This part closes the upper end of a cryopump's round vacuum vessel and carries the fittings there. Heights are from its upper face, places from the vessel's axis.
- Shell: rolled 304 stainless, 296 mm outside, 289.9 mm bore, top edge at −6 mm.
- Cold-head neck: raw 304 tube, 139.7 mm outside, on the axis, lower end at −8 mm. Shell and neck each need 0.35 mm play on diameter.
- Two stubs, 124 mm left and right: 17.9 mm spigots, 9 mm long, shouldered on the upper face.
- Roughing port, 124 mm to the front: 26.9 mm spigot, 9 mm long, also shouldered.
- Four 16 mm stand bosses on 128 mm radius, at 45° to the stubs, feet at −1 mm.
- Permanent joints, leak-tight at 1e-9 mbar, without crevices open to the vacuum.
- Atmosphere: 0.101 MPa × 68,800 mm² = 7.0 kN.
- 300 a year.

The plate has to hold off 7 kN and give shell, neck and ports joints that can be welded from the vacuum side, so that no crevice opens inward. I chose 304, which welds to the 304 shell and neck. It is cut from plate and turned on both sides; the port holes and boss seats are milled.

It is 10 mm thick. A plain disc would see 1.24 × 0.101 × 145² / 10² = 26 MPa. Even tripled at the holes, that is 79 MPa, well below yield.

The rim is 6 mm thick and rests on the shell's edge. Inside it, a 289.6 mm step drops 4 mm into the shell and centres the plate. The neck hole is 140.05 mm.

The 9 mm spigots end 1 mm above the underside and the neck ends 2 mm above it, which leaves a corner for each inside weld. The boss seats are only 1 mm deep, so the wall stays closed under them.

CAD program (OpenSCAD, mm):

```openscad
// Top plate.

$fn = 360;

WELD_FIT = 0.35;
SHELL_D = 296;
SHELL_T = 3.04;
TOP_T = 10;
TOP_RIM = 6;
RIM_FILLET = 4;
NECK_D = 139.7;
BOSS_D = 16;
BOSS_R = 128;
BOSS_SEAT = 1;
PORT_R = 124;
KF_SPIGOT = 27;
STUB_SPIGOT = 18;
eps = 0.01;

function polar(r, angles) = [for (a = angles) [r * cos(a), r * sin(a)]];

function circle_of(r, n, start = 0) = polar(r, [for (i = [0 : n - 1]) start + i * 360 / n]);

BOSSES = circle_of(BOSS_R, 4, 45);
STUBS = [[-PORT_R, 0], [PORT_R, 0]];
ROUGHING = [0, -PORT_R];

module rod(d, z0, z1) {
    translate([0, 0, z0])
        cylinder(d = d, h = z1 - z0);
}

module holes(places, d, z0, z1) {
    for (p = places)
        translate(p)
            rod(d, z0, z1);
}

// The rim rests on the shell, the step below it fits inside.
module blank() {
    rim_r = SHELL_D / 2;
    step_r = (SHELL_D - 2 * SHELL_T - WELD_FIT) / 2;
    rotate_extrude()
        polygon(concat(
            [[0, -TOP_T], [step_r, -TOP_T], [step_r, -TOP_RIM], [rim_r, -TOP_RIM]],
            [for (p = polar(RIM_FILLET, [0 : 5 : 90]))
                p + [rim_r - RIM_FILLET, -RIM_FILLET]],
            [[0, 0]]
        ));
}

difference() {
    blank();
    rod(NECK_D + WELD_FIT, -TOP_T - eps, eps);
    holes(STUBS, STUB_SPIGOT, -TOP_T - eps, eps);
    holes([ROUGHING], KF_SPIGOT, -TOP_T - eps, eps);
    holes(BOSSES, BOSS_D + 0.2, -BOSS_SEAT, eps);
}
```
